This part sits in the wrist end of a plastic prosthetic forearm, and the hand plugs into it. Depths run from the forearm's end face, angles from the lock screw, anticlockwise as seen from the hand.

- Forearm: bore 46.5 mm, 26.3 mm deep, with a shoulder at its end.
- Hand's sleeve: neck 39.95 mm. Three lugs, 43 mm across and up to 50° wide, lie from 3.05 to 8.3 mm deep. Locked, they are centred at 0°, 110° and 250°; they enter turned by 48°. A 51 mm flange bears on the forearm's end face. A 2 mm stop pin stands 1.3 mm out of the neck, 1.5 mm deep, at 23° when locked.
- Lock screw: M3, radial, 5.7 mm deep, threaded into the sleeve.
- Behind the sleeve, parts 36 mm across turn, down to 17.3 mm.
- Electrical plug: flange 36 mm, seated 22.3 mm deep; pilot 24.8 mm; two M2.5 screws 15 mm off the axis, at 90° and 270°.
- Loads: 245 N pull, 883 N push, 3 N·m twist.
- Sweat. 150 a year.

Nearly everything here is round and concentric, so I turn it from 6061 and mill only the lug entries. This alloy stands sweat better than 7075 does.

The outside is 46 mm, which leaves a 0.25 mm glue gap in the forearm. Two grooves, 2 mm wide and 0.6 mm deep, key the glue. Over some 3,800 mm² of bond a 245 N pull is below 0.1 MPa, so no screws are needed there. A push seats the ring on the forearm's shoulder.

At the mouth, a 3 mm lip with a 40 mm bore holds the lugs. Behind it a 43.2 mm chamber, 6 mm long, gives them room to turn and still leaves a 1.4 mm wall. Three notches at 48°, 158° and 298° let the lugs in. The sleeve's stop pin runs in the first, whose end stops it at 23°. Their uneven spacing allows one way only.

The back is a 4 mm web with a 25 mm hole for the plug's pilot and two M2.5 threads. A 3.4 mm radial hole passes the lock screw.

The model, in CadQuery:

```python
"""Wrist ring. z points to the hand; the forearm's end face lies at z = -1.7, and the lock screw on the +x side."""

import math

import cadquery as cq

FOREARM_END = -1.7
RING_D, RING_BACK, RING_WEB, RING_HOLE, RING_BORE = 46, -28, -24, 25, 40
BAYONET_D, BAYONET_X, BAYONET_TURN = 43, -4.7, 48  # across the lugs; back of the ring's lip; degrees from entry to stop
BAYONET_LUGS, BAYONET_HALF = (0, 110, 250), 25  # uneven, so that the hand enters one way only
LOCK_X = -7.4
COAX_SCREW_R = 15


def polar(radius, angle):
    a = math.radians(angle)
    return radius * math.cos(a), radius * math.sin(a)


def arc_slot(plane, radius, start, end, width):
    """A curved slot about the plane's origin, between two angles."""
    inner, outer, middle = radius - width / 2, radius + width / 2, (start + end) / 2
    tip, cap = math.hypot(radius, width / 2), math.degrees(math.atan2(width / 2, radius))
    return (
        plane.moveTo(*polar(inner, start))
        .threePointArc(polar(inner, middle), polar(inner, end))
        .threePointArc(polar(tip, end + cap), polar(outer, end))
        .threePointArc(polar(outer, middle), polar(outer, start))
        .threePointArc(polar(tip, start - cap), polar(inner, start))
        .close()
    )


RING_GROOVES, RING_CHAMBER = (-16, -21), (BAYONET_D + 0.2, 6)  # glue grooves, 2 wide; room for the lugs: diameter, length
NOTCH_W = 3.2
RING_NOTCHES = [((RING_CHAMBER[0] - NOTCH_W) / 2 + 0.1, a + BAYONET_TURN - BAYONET_HALF, a + BAYONET_TURN + BAYONET_HALF, NOTCH_W) for a in BAYONET_LUGS]

chamber, long = RING_CHAMBER
profile = [(RING_HOLE, RING_BACK), (RING_D - 1, RING_BACK), (RING_D, RING_BACK + 0.5), (RING_D, FOREARM_END), (RING_BORE + 0.8, FOREARM_END),
           (RING_BORE, FOREARM_END - 0.4), (RING_BORE, RING_WEB), (RING_HOLE, RING_WEB)]
ring = (
    cq.Workplane("XZ")
    .polyline([(d / 2, z) for d, z in profile])
    .close()
    .revolve(360, (0, 0), (0, 1))
)
ring = ring.cut(cq.Workplane("XY", origin=(0, 0, BAYONET_X)).circle(chamber / 2).extrude(-long))
for notch in RING_NOTCHES:
    ring = ring.cut(arc_slot(cq.Workplane("XY", origin=(0, 0, BAYONET_X)), *notch).extrude(-BAYONET_X))
for z in RING_GROOVES:
    ring = ring.cut(
        cq.Workplane("XY", origin=(0, 0, z)).circle((RING_D + 1) / 2).circle((RING_D - 1.2) / 2).extrude(2)
    )

screw_holes = (
    cq.Workplane("XY", origin=(0, 0, RING_BACK))
    .pushPoints([(0, -COAX_SCREW_R), (0, COAX_SCREW_R)])
    .circle(2.5 / 2)
    .extrude(RING_WEB - RING_BACK)
)
lock_hole = cq.Workplane("YZ", origin=(RING_D / 2, 0, LOCK_X)).circle(3.4 / 2).extrude(-3)

result = ring.cut(screw_holes).cut(lock_hole)
```
